For fine work, a pocket knife carries a small pointed blade that shares its well with another blade folding from the opposite end. Datum: pivot axis, middle of the well; X to the point, Y to the spine, mm.

- Pin 2.46; well 2.4 wide.
- Open: spring's inside 3.2 from the pivot, end face 4 beyond, back 6 away. It presses 110 N, may lift 1, and must drive the blade home both ways.
- Travel 171.5°. Shut, X points 1° below the line to the far pivot. Along it the spring is 4.1 below at 10.8 and 3.3 below at 35.5; the rim is 3.5 above.
- The other blade's face runs from z = +0.71 at x = 15 to z = −0.45 at x = 49. Its tang starts at x = 56.
- Nail access on −Z.
- Edge at least 30; 100 N at mid-edge.
- Wet use, home sharpening.
- 100,000 a year.

The neighbour's face slants across the well, so this blade slants with it. It is bent 1° toward −Z at the choil, set 0.25 mm off centre and thinned 1° a side toward the point. This keeps 0.25 mm to the other blade and 0.14 mm to the wall all along. The spine is still about 1.5 mm thick at the root; a straight, parallel blade would have to be as thin as its tightest place.

It is 420 stainless steel, which resists wet and sharpens easily. It is blanked, bent while soft, reamed, nicked, hardened and ground, with the tang at 2.36 mm.

The tang's flat is 3.2 mm from the pivot and its round end 4.0 mm, a lift of 0.8 mm. The flat is relieved toward the shoulder, so the spring holds the blade against its stop.

Shut, the kick keeps the edge about 2 mm off the spring. The point, 48.7 mm out, lies 0.8 mm below the rim. The edge is about 36 mm long. The nick is 0.5 mm deep, since the blade is thin there.

The model, in FreeCAD:

```python
"""Pen blade."""

import FreeCAD as App
import Part
from FreeCAD import Vector
from math import atan2, cos, hypot, radians, sin, sqrt, tan

PIVOT_TO_BACK = 6  # and to each spine, so that an open blade is flush with the back
BACK_RISE = 9.5  # degrees at the pen blade's end of the serpentine back
TANG_T = 2.36  # tangs and the springs' arms, which run with 0.04 of side play
PIN_HOLE = 2.5
SHOULDER = 4  # from the pivot to the open stop
SPRING_TIP = 2.8  # depth of a spring's end, and height of the shoulder
TANG_FLAT = PIVOT_TO_BACK - SPRING_TIP
LIFT = 0.8  # the tang's round end pushes the spring this far out of the back
HEEL_R, HEEL_LAND = 1, 1.5  # open or shut, the spring bears behind the pivot only and drives the blade onto its stop
FLAT_RELIEF, WAIST = 0.3, (2.5, -2.4)  # the tang falls away toward the shoulder, and between heel and kick
KICK_R, SHOULDER_R, WAIST_R = 0.6, 0.8, 3
SHUT = -1
KICK, CHOIL, HEEL, BELLY, TIP = (11.3, -4), (12.5, 0.5), (13.7, -0.7), (39.5, -0.5), (48.7, 3.6)
SPINE, SPINE_R = [(14, 6), (29.5, 6.7), (44.5, 5.3)], 12
GRIND, BEHIND, CRINK, OFFSET, TAPER = 5, 0.35, 1, 0.25, 1
NICK = (28, 5.5, -1, 0.5)
EDGE_ANGLE, EDGE_LAND = 18, 0.01  # the honed bevel, a side
GRIND_W = 11.5  # the flat grind runs out beyond the widest spine
PLUNGE, PLUNGE_R = 1, 1.5  # the grind starts this far past the choil, and sweeps up to the tang in a radius
NICK_R, NICK_W, NICK_TILT = 55, 3, 15

TRAVEL = 180 - BACK_RISE - SHUT
EDGE_SLOPE = (BELLY[1] - HEEL[1]) / (BELLY[0] - HEEL[0])


def edge_point(x):
    """The point at x on the straight part of the edge."""
    return (x, HEEL[1] + EDGE_SLOPE * (x - HEEL[0]))


def belly_arc():
    """The curved part of the edge, tangent to the straight part, and its direction at the point."""
    along = atan2(EDGE_SLOPE, 1)
    chord = atan2(TIP[1] - BELLY[1], TIP[0] - BELLY[0])
    half_turn = (chord - along) / 2
    reach = hypot(TIP[0] - BELLY[0], TIP[1] - BELLY[1]) / 2 / cos(half_turn)
    a = along + half_turn
    middle = Vector(BELLY[0] + reach * cos(a), BELLY[1] + reach * sin(a), 0)
    arc = Part.Arc(Vector(*BELLY, 0), middle, Vector(*TIP, 0)).toShape()
    return arc, 2 * chord - along


def cutting_edge(start, run_out=1):
    """The line of the edge, from x = start to the point, and on by run_out."""
    arc, a = belly_arc()
    tip = Vector(*TIP, 0)
    return Part.Wire([
        Part.makeLine(Vector(*edge_point(start), 0), Vector(*BELLY, 0)),
        arc,
        Part.makeLine(tip, tip + Vector(run_out * cos(a), run_out * sin(a), 0)),
    ])


def swing(x, y):
    """A point on the spring's inside, given in the open blade's axes, as it lies in the shut blade's axes."""
    a = radians(TRAVEL)
    return (x * cos(a) - y * sin(a), x * sin(a) + y * cos(a))


def round_corner(before, corner, after, radius):
    """Start, middle and end of the arc that rounds the corner between two straight lines."""
    back, ahead = (before - corner).normalize(), (after - corner).normalize()
    half = back.getAngle(ahead) / 2
    reach = radius / tan(half)
    middle = corner + (back + ahead).normalize() * (radius / sin(half) - radius)
    return corner + back * reach, middle, corner + ahead * reach


def spine_edges():
    """The rounded spine, from the point to the top of the shoulder."""
    points = [Vector(*p, 0) for p in (TIP, *SPINE[::-1], (SHOULDER, PIVOT_TO_BACK))]
    edges, last = [], points[0]
    for before, corner, after in zip(points, points[1:], points[2:]):
        first, middle, end = round_corner(before, corner, after, SPINE_R)
        edges += [Part.makeLine(last, first), Part.Arc(first, middle, end).toShape()]
        last = end
    return edges + [Part.makeLine(last, points[-1])]


def blade_blank():
    """The tang is a cam: a heel and a shoulder for open, a round end for the swing, a heel and a kick for shut."""
    cam_r = TANG_FLAT + LIFT
    open_corner = (-sqrt(cam_r**2 - TANG_FLAT**2), TANG_FLAT)
    shut_corner, land = swing(-open_corner[0], TANG_FLAT), swing(HEEL_LAND, TANG_FLAT)
    nook = (SHOULDER, TANG_FLAT - FLAT_RELIEF)
    rounds = [(nook, SHOULDER_R), (open_corner, HEEL_R), (shut_corner, HEEL_R), (WAIST, WAIST_R), (KICK, KICK_R), (CHOIL, KICK_R)]
    back = [(SHOULDER, PIVOT_TO_BACK), nook, (-HEEL_LAND, TANG_FLAT), open_corner]
    front = [shut_corner, land, WAIST, KICK, CHOIL, HEEL, BELLY]
    cam = Part.Arc(Vector(*open_corner, 0), Vector(-cam_r, 0, 0), Vector(*shut_corner, 0)).toShape()
    outline = Part.Wire([
        *spine_edges(),
        *Part.makePolygon([Vector(*p, 0) for p in back]).Edges,
        cam,
        *Part.makePolygon([Vector(*p, 0) for p in front]).Edges,
        belly_arc()[0],
    ])
    blank = Part.Face(outline).extrude(Vector(0, 0, TANG_T))
    for (x, y), radius in rounds:
        corner = [e for e in blank.Edges if all(hypot(v.X - x, v.Y - y) < 1e-4 for v in e.Vertexes)]
        blank = blank.makeFillet(radius, corner)
    blank.translate(Vector(0, 0, -TANG_T / 2))
    return blank


def bevel_profile(start, thickness, angle, face):
    """Section of a bevel's cut, square to the edge: x toward the spine, y through the thickness."""
    slope = [(d, thickness / 2 + d * tan(radians(angle))) for d in (-1, GRIND_W)]
    origin = Vector(*edge_point(start), 0)
    across = Vector(-EDGE_SLOPE, 1, 0).normalize()
    points = [origin + across * d + Vector(0, 0, face * z) for d, z in (*slope, (GRIND_W, GRIND_W), (-1, GRIND_W))]
    return Part.makePolygon(points + points[:1])


# Where the middle plane of the blade lies, beyond its tang.
crink_place = App.Placement(Vector(0, 0, -OFFSET), App.Rotation(Vector(0, 1, 0), CRINK), Vector(CHOIL[0], 0, 0))

start = CHOIL[0] + PLUNGE
result = blade_blank().cut(Part.makeCylinder(PIN_HOLE / 2, 2 * TANG_T, Vector(0, 0, -TANG_T)))

for face in (1, -1):
    profile = Part.Face(bevel_profile(start - PLUNGE_R, BEHIND, GRIND, face))
    flat = profile.extrude(Vector(1, EDGE_SLOPE, 0).normalize() * TIP[0])
    end = min(flat.Faces, key=lambda f: f.CenterOfMass.x)
    plunge_edge = min(end.Edges, key=lambda e: face * e.CenterOfMass.z)
    flat = flat.makeFillet(PLUNGE_R, [plunge_edge])
    honed = cutting_edge(start).makePipeShell([bevel_profile(start, EDGE_LAND, EDGE_ANGLE, face)], True, False)
    flat.Placement = crink_place
    honed.Placement = crink_place
    result = result.cut(flat)
    result = result.cut(honed)

    # The flat that thins the blade toward its point
    taper_place = crink_place * App.Placement(
        Vector(TIP[0], 0, face * BEHIND / 2), App.Rotation(Vector(0, 1, 0), face * TAPER)
    )
    thinning = Part.makeBox(
        2 * (TIP[0] - start), 2 * GRIND_W, TANG_T,
        Vector(start - TIP[0], -GRIND_W, (face - 1) * TANG_T / 2),
    )
    thinning.Placement = taper_place
    result = result.cut(thinning)

# The ledge that the nail pulls on: origin at its deepest point, Z toward the spine.
x, y, face, depth = NICK
half = BEHIND / 2 + (TIP[0] - x) * tan(radians(TAPER))
deepest = crink_place.multVec(Vector(x, y, face * (half - depth)))
nick = Part.makeCylinder(NICK_R, NICK_W, Vector(0, -face * NICK_R, -NICK_W))
nick.Placement = App.Placement(deepest, App.Rotation(Vector(1, 0, 0), -90 - face * NICK_TILT))

result = result.cut(nick).removeSplitter()
Part.show(result)
```
